In a small robot arm's wrist, this piece hangs on one joint's hub and holds the next joint. The bend axis is y, the tool axis z, and they cross at the datum. The hub's end faces -y at y = 36, has a neck of 21.96 mm, four M2.5 threads on a 14 mm circle and one 2 mm dowel, and passes a cable through its middle. The tool's module is 42 mm in diameter and lies along z from -10 to its face at 56. That face has four M2.5 threads and two 2 mm dowels on a 36.5 mm circle; in front of it sits a 22 × 28 × 4 mm seal. A camera is carried by two M2.5 screws at x = -24, y = ±3.5, z = 58.5. Covers leave ±25 mm in x and ±26 mm in y, open toward the hub. Two M2.5 screws hold each cover to this piece: one cover's come from -y onto a face at y = 22, at x = ±5, z = -16; the other's come from +y onto a face at y = 25, at x = 0, z = 25 and 38. Hand and part bend it with 1.2 N m, and stiffness counts. Twenty a year.

Stiffness decides the form: a closed tube resists twist far better than an open bracket. The frame is milled from solid 7075 in one piece, so no joint between the tube and the hub's seat can slip.

The tube has a 24 mm outer radius and a 43 mm bore, with 0.5 mm of room round the module and a wall of 2.5 mm. It starts at z = 20. Below that only a trough remains on the hub's side, so the module can come in sideways and then slide forward. The trough's section modulus is about 270 mm³, and 1.2 N m gives 4.4 MPa.

A 5 mm end plate takes the module's screws and dowels and the seal. A 26 mm boss fits over the hub's neck by 1.5 mm. Dowel holes are 2.02 mm, so the frame slides over the dowels. Flats on the tube give the camera's and one cover's screws a square seat.

The part in FreeCAD (millimetres):

```python
"""Wrist frame."""

import math
import FreeCAD as App
import Part
from FreeCAD import Vector

PITCH, CLEAR, SINK = 0.45, 2.7, 5           # M2.5
LEAD_IN = 0.3
WRIST_OFFSET = 64.5                         # J6 beside J4
TOOL_SEAM = 62                              # J5 to the J6 seam

HUB_TOP = 7.5
MODULE_D = 42
SEAL = (MODULE_D - 20, MODULE_D - 14)
FACE_PCD, OUT_PCD, BOSS = MODULE_D - 5.5, MODULE_D - 28, MODULE_D - 16
RING_PLATE = 5
PILOT = 1.5
DOWEL = (2, 6)
CABLE_BORE = 7.5
DOWEL_HOLE = DOWEL[0] + 0.02                # slip-fit reamer, for the pieces that slide over a module's pressed dowels
WRIST_FLAT, CAMERA_FLAT, SIDE_GRIP = 25, 24, 10
SIDE_PLATE = (22, WRIST_FLAT)               # y of its faces
TUBE_R, TUBE_BORE, TUBE_JOINT = 24, 43, 20
FLATS = ((90, WRIST_FLAT, 4.5), (180, CAMERA_FLAT, 6.5))
FOOT, DEPTH, EYE, SLOT = (-19.5, 19.5), 14.5, 20.5, 20
COVER_POSTS = ([(x, -16, SIDE_PLATE[0]) for x in (-5, 5)], [(0, z, WRIST_FLAT) for z in (25, 38)])

ROLL_BACK = RING_PLATE + 1
J5_Y = -21
CASE_Z = TOOL_SEAM - ROLL_BACK
OUTPUT_Y = J5_Y + WRIST_OFFSET
HUB_BACK = OUTPUT_Y - SIDE_PLATE[0]
FACE_SUNK = 2.7

UP, DOWN = Vector(0, 0, 1), Vector(0, 0, -1)
OUT, IN = Vector(0, 1, 0), Vector(0, -1, 0)


def polar(radius, angle):
    return radius * math.cos(math.radians(angle)), radius * math.sin(math.radians(angle))


def bolt_circle(pcd, start=0, count=4):
    return [polar(pcd / 2, start + k * 360 / count) for k in range(count)]


def drill(points, way, d, depth):
    """Holes that run from the points along way."""
    return [Part.makeCylinder(d / 2, depth, p, way) for p in points]


def tap(points, way, size, depth):
    """A thread, drilled two pitches deeper. Those for the covers run right through their thinner walls."""
    return drill(points, way, size, depth) + drill(points, way, size - PITCH, depth + 2 * PITCH)


def lead_in(point, way, d):
    """The chamfer at the mouth of a seat."""
    return [Part.makeCone(d / 2 + LEAD_IN, d / 2, LEAD_IN, point, way)]


def counterbore(points, way, depth, sunk):
    return drill(points, way, CLEAR, depth) + drill(points, way, SINK, sunk)


def eye_and_foot(r, left, right, z, y):
    """The outline from a straight foot, left to right, drawn tight round the circle of radius r."""
    reach = math.hypot(right, z)
    touch = math.degrees(math.atan2(z, right) - math.acos(r / reach))
    tx, tz = polar(r, touch)
    ends = Vector(left, y, z), Vector(right, y, z)
    touches = Vector(-tx, y, tz), Vector(tx, y, tz)
    return Part.Face(Part.Wire([
        Part.LineSegment(ends[0], ends[1]).toShape(),
        Part.LineSegment(ends[1], touches[1]).toShape(),
        Part.Arc(touches[1], Vector(0, y, -r), touches[0]).toShape(),
        Part.LineSegment(touches[0], ends[0]).toShape()]))


def case_seat():
    """Seal seat, four screws and two dowels in the plate that a module is screwed to."""
    z = CASE_Z + RING_PLATE
    middle = Vector(0, 0, z)
    screws = [Vector(a, b, z) for a, b in bolt_circle(FACE_PCD, 45)]
    dowels = [Vector(a, b, z) for a, b in bolt_circle(FACE_PCD, 0, 2)]
    return (drill([middle], DOWN, SEAL[1], RING_PLATE)
            + lead_in(middle, DOWN, SEAL[1])
            + counterbore(screws, DOWN, RING_PLATE, FACE_SUNK)
            + drill(dowels, DOWN, DOWEL_HOLE, RING_PLATE))


def hub_seat():
    """The boss on a module's hub: pilot, four screws, a dowel and the cable bore."""
    rim, face = OUTPUT_Y - HUB_TOP + PILOT, OUTPUT_Y - HUB_BACK
    boss = Part.makeCylinder(BOSS / 2, rim - face, Vector(0, face, 0), OUT)
    screws = [Vector(-a, face, -b) for a, b in bolt_circle(OUT_PCD)]
    a, b = polar(OUT_PCD / 2, 45)
    holes = (drill([Vector(0, rim, 0)], IN, SEAL[0], PILOT)
             + lead_in(Vector(0, rim, 0), IN, SEAL[0])
             + drill([Vector(0, face, 0)], OUT, CABLE_BORE, HUB_BACK)
             + counterbore(screws, OUT, HUB_BACK, HUB_BACK - HUB_TOP - SIDE_GRIP)
             + drill([Vector(-a, face, -b)], OUT, DOWEL_HOLE, HUB_BACK))
    return boss, holes


def cover_threads():
    holes = []
    for way, posts in zip((OUT, IN), COVER_POSTS):
        holes += tap([Vector(x, y, z) for x, z, y in posts], way, 2.5, 6)
    return holes


def tube_section(z):
    """A circle, drawn tight round its flats."""
    r, corners = TUBE_R, []
    for angle, distance, half in FLATS:
        reach = math.hypot(distance, half)
        spread = math.degrees(math.atan2(half, distance))
        touch = spread + math.degrees(math.acos(r / reach))
        corners.append(((r, angle - touch), (reach, angle - spread), (reach, angle + spread), (r, angle + touch)))
    edges = []
    for this, following in zip(corners, corners[1:] + corners[:1]):
        start, end = this[-1][1], following[0][1]
        points = [Vector(*polar(*corner), z) for corner in this]
        edges += [Part.LineSegment(p, q).toShape() for p, q in zip(points, points[1:])]
        edges.append(Part.Arc(points[-1],
                              Vector(*polar(r, start + (end - start) % 360 / 2), z),
                              Vector(*polar(r, end), z)).toShape())
    return Part.Face(Part.Wire(edges))


def side_block():
    """The side plate round the eye, thickened to where it meets the tube."""
    outer = SIDE_PLATE[1]
    outline = eye_and_foot(EYE, FOOT[0], FOOT[1], TUBE_JOINT, outer)
    return outline.extrude(Vector(0, DEPTH - outer, 0))


def slot():
    """The round-ended slot in the side plate, open at the bottom."""
    r, y, low = SLOT / 2, SIDE_PLATE[0], -EYE - 1
    a, b = Vector(-r, y, 0), Vector(r, y, 0)
    c, d = Vector(r, y, low), Vector(-r, y, low)
    outline = Part.Wire([
        Part.Arc(a, Vector(0, y, r), b).toShape(),
        Part.LineSegment(b, c).toShape(),
        Part.LineSegment(c, d).toShape(),
        Part.LineSegment(d, a).toShape()])
    return Part.Face(outline).extrude(Vector(0, -y, 0))


def sleeve_frame():
    """A trough on the hub of a bending joint. It runs into a tube, into which the next, turning joint's module slides from behind."""
    tube = tube_section(TUBE_JOINT).extrude(UP * (CASE_Z + RING_PLATE - TUBE_JOINT))
    boss, hub_holes = hub_seat()
    frame = tube.fuse(side_block()).fuse(boss).removeSplitter()
    holes = drill([Vector(0, 0, CASE_Z)], DOWN, TUBE_BORE, CASE_Z + EYE + 1)
    holes.append(slot())
    for hole in holes + hub_holes + case_seat() + cover_threads():
        frame = frame.cut(hole)
    return frame


LUG_Z = TOOL_SEAM - ROLL_BACK + RING_PLATE / 2
LUG_SCREWS = [Vector(-CAMERA_FLAT, s * 3.5, LUG_Z) for s in (-1, 1)]

part = sleeve_frame()
for hole in tap(LUG_SCREWS, Vector(1, 0, 0), 2.5, 5.8):
    part = part.cut(hole)

result = part.removeSplitter()
Part.show(result)
```
